This part closes the rear end of a tracked robot's body and is also its control panel. The body is an open steel channel, 360 mm wide and 305 mm high outside, with 2 mm walls and a 4 mm outside radius at the floor corners. The part covers the channel's end edges. A 25 mm square frame tube lies across its front, along the top 25 mm.

It must hold:
- an emergency stop for a 22.5 mm hole, with a 40 mm head in front and a contact block 30 wide × 38 high behind
- a toggle switch with an M6 bush
- a grommet for an 8 mm hole, for the aerial.

About 27 m³/h of cooling air leaves through it. Gear units behind it reach 184 mm above its lower edge. Fingers must not get in. It lives in rain and mud. We need 120 a year.

The panel is 2 mm S235, which welds evenly to the channel's 2 mm walls. It is laser cut, so outline and openings come in one pass without a tool. The outline is 360 × 305 mm, with 4 mm radii at the lower corners to follow the channel.

The stop button sits on the centreline, 219 mm up. There its contact block starts at 200 mm, clear of the gear units. The switch hole, 6.2 mm, is 36 mm to the side, outside the button's head.

Air leaves by 13 upright slots, 6 × 24 mm, between 239 and 263 mm. That is above the gear units and 17 mm below the frame tube. At 6 mm they are narrower than a finger. Together they open about 1,770 mm², so 27 m³/h passes at 4.2 m/s. The grommet's hole lies 90 mm from the middle, leaving 11 mm of metal beside the last slot. Powder coat follows welding.

The model, in FreeCAD:

```python
"""Near end plate."""

import math

import FreeCAD as App
import Part
from FreeCAD import Vector

SHEET = 2
END_PLATE = 2
HEIGHT = 400
TUB_W, TUB_Z = 360, 95
TUB_H = HEIGHT - TUB_Z
BEND_R = {2: 2, 4: 4}  # inside, by thickness
STOP_Z, STOP_HOLE = 314, 22.5  # IEC 60947-5-1 panel hole
SWITCH_X, SWITCH_HOLE = 36, 6.2
AERIAL_X, AERIAL_Z, GROMMET_HOLE = 90, 345, 8
AIR_SLOT, AIR_PITCH = 6, 12  # narrower than a finger
OUTLETS, OUTLET_H, OUTLET_Z = 13, 24, 346  # the fan's air leaves above the gearboxes, sheltered by the frame


def end_plate_outline(height):
    x = TUB_W / 2
    r = BEND_R[SHEET] + SHEET
    m = r * (1 - math.sqrt(0.5))
    edges = [
        Part.LineSegment(Vector(-x + r, 0, 0), Vector(x - r, 0, 0)),
        Part.Arc(Vector(x - r, 0, 0), Vector(x - m, m, 0), Vector(x, r, 0)),
        Part.LineSegment(Vector(x, r, 0), Vector(x, height, 0)),
        Part.LineSegment(Vector(x, height, 0), Vector(-x, height, 0)),
        Part.LineSegment(Vector(-x, height, 0), Vector(-x, r, 0)),
        Part.Arc(Vector(-x, r, 0), Vector(-x + m, m, 0), Vector(-x + r, 0, 0)),
    ]
    return Part.Face(Part.Wire([e.toShape() for e in edges]))


def air_slot(x, y):
    r = AIR_SLOT / 2
    h = OUTLET_H / 2 - r
    edges = [
        Part.LineSegment(Vector(x + r, y - h, 0), Vector(x + r, y + h, 0)),
        Part.Arc(Vector(x + r, y + h, 0), Vector(x, y + h + r, 0), Vector(x - r, y + h, 0)),
        Part.LineSegment(Vector(x - r, y + h, 0), Vector(x - r, y - h, 0)),
        Part.Arc(Vector(x - r, y - h, 0), Vector(x, y - h - r, 0), Vector(x + r, y - h, 0)),
    ]
    return Part.Face(Part.Wire([e.toShape() for e in edges]))


plate = end_plate_outline(TUB_H).extrude(Vector(0, 0, END_PLATE))

cuts = []
for x, z, d in ((0, STOP_Z, STOP_HOLE), (SWITCH_X, STOP_Z, SWITCH_HOLE), (AERIAL_X, AERIAL_Z, GROMMET_HOLE)):
    cuts.append(Part.makeCylinder(d / 2, END_PLATE + 2, Vector(x, z - TUB_Z, -1)))
for i in range(OUTLETS):
    slot = air_slot((i - (OUTLETS - 1) / 2) * AIR_PITCH, OUTLET_Z - TUB_Z)
    cuts.append(slot.translated(Vector(0, 0, -1)).extrude(Vector(0, 0, END_PLATE + 2)))

result = plate.cut(cuts)
Part.show(result)
```
